- Protects a light on top of a drone's arm and spreads its glow: 4,000 a year.
- Datum: the arm's top face, on the axis of the motor that hangs beneath it; x outward.
- The arm ends in a pad of 5 mm radius, with a 3 mm lobe round each of four screws on a 9 mm circle, at 45° to x.
- Those M2 screws, 7 mm long with heads 3.8 mm across, come from above. They pass the 2.5 mm arm and hold the motor, whose threaded foot is 2.2 mm thick. They must not come out below it.
- LED board: 0.8 mm thick, 4.1 mm radius with 2.1 mm lobes round the screws. The LED is in the middle.
- Three 0.6 mm wires leave side by side toward -x.
- Thrust presses the motor against the arm. Its torque is 13.8 mN·m at most.

This cover is also the washer under the motor's screws, so their seats come first. Each head sits 2.4 mm above the arm. A 7 mm screw then enters the foot by 7 - 2.4 - 2.5 = 2.1 mm and stops just inside its 2.2 mm. Wells 4.1 mm wide clear the heads.

Natural PA6 lets light through and stands up to screws and knocks better than a brittle clear plastic. The clamped nylon may creep, so the screws need checking.

The outside follows the arm's pad, with 1° of draft, and domes up to 6.3 mm. Underneath, a recess fits the board with 0.2 mm of play. Over the LED a cone rises to 4.2 mm, narrowing upward because the screw wells stand close to the axis. It leaves a 2.1 mm roof.

A notch 2.6 mm wide and 2 mm high lets the wires out. All the hollows open downward or upward, so the mould needs no slides.

The part in build123d (millimetres):

```python
"""LED cover."""

import math
from build123d import *

M2_CLEAR = 2.2
HEAD_ROOM = 4.1  # counterbore for an M2 head
DRAFT = 1
PLAY = 0.2  # between a moulding and what lies in it
PAD_R = 5
PAD_LOBE_R = 3
MOTOR_PCD = 9
NOTCH_R = 1.2
LED_BOARD_T = 0.8
LED_BOARD_LOBE_R = 2.1
LED_BOARD_R = 4.1
COVER_EDGE_H, COVER_H, COVER_SEAT, COVER_ROOM_D, COVER_ROOM_H, COVER_NOTCH = 4.9, 6.3, 2.4, 4.6, 4.2, (2.6, 2)
BOTTOM = (Align.CENTER, Align.CENTER, Align.MIN)


def polar(radius, angle, about=(0, 0)):
    return about[0] + radius * math.cos(math.radians(angle)), about[1] + radius * math.sin(math.radians(angle))


MOTOR_HOLES = [polar(MOTOR_PCD / 2, angle) for angle in (45, -45, 135, -135)]  # the outer pair first


def corners(sketch):
    """The vertices at which the outline in a sketch builder has a kink."""
    found = []
    for vertex in sketch.vertices():
        spot = Vector(vertex)
        ways = [edge.tangent_at(end) for edge in sketch.edges() for end in (0, 1) if (edge.position_at(end) - spot).length < 1e-4]
        if len(ways) == 2 and abs(ways[0].dot(ways[1])) < 0.999:
            found.append(vertex)
    return found


def clover(hub_r, lobe_r, notch_r=NOTCH_R):
    """A disc with a lobe round each of the motor's four screws."""
    with BuildSketch() as outline:
        Circle(hub_r)
        with Locations(*MOTOR_HOLES):
            Circle(lobe_r)
        fillet(corners(outline), notch_r)
    return outline.sketch


def cover_room():
    """What the LED cover leaves free underneath: the board, the LED and the way of its wires."""
    with BuildPart() as room:
        extrude(clover(LED_BOARD_R + PLAY, LED_BOARD_LOBE_R + PLAY, NOTCH_R - PLAY), LED_BOARD_T)
        Cone(COVER_ROOM_D / 2 + 0.6, COVER_ROOM_D / 2 - 1, COVER_ROOM_H, align=BOTTOM)
        Box(MOTOR_PCD, *COVER_NOTCH, align=(Align.MAX, Align.CENTER, Align.MIN))
    return room.part


reach = MOTOR_PCD / 2 + PAD_LOBE_R
with BuildPart() as cover:
    extrude(clover(PAD_R, PAD_LOBE_R), COVER_H, taper=DRAFT)
    with BuildSketch(Plane.XZ):
        with BuildLine():
            Polyline((0, COVER_H), (0, 0), (reach + 0.1, 0), (reach + 0.1, COVER_EDGE_H - 0.6))
            TangentArc((0, COVER_H), (reach + 0.1, COVER_EDGE_H - 0.6), tangent=(1, 0))
        make_face()
    revolve(axis=Axis.Z, mode=Mode.INTERSECT)
    add(cover_room(), mode=Mode.SUBTRACT)
    with Locations(*[(x, y, COVER_H) for x, y in MOTOR_HOLES]):
        CounterBoreHole(M2_CLEAR / 2, HEAD_ROOM / 2, COVER_H - COVER_SEAT)

result = cover.part
```
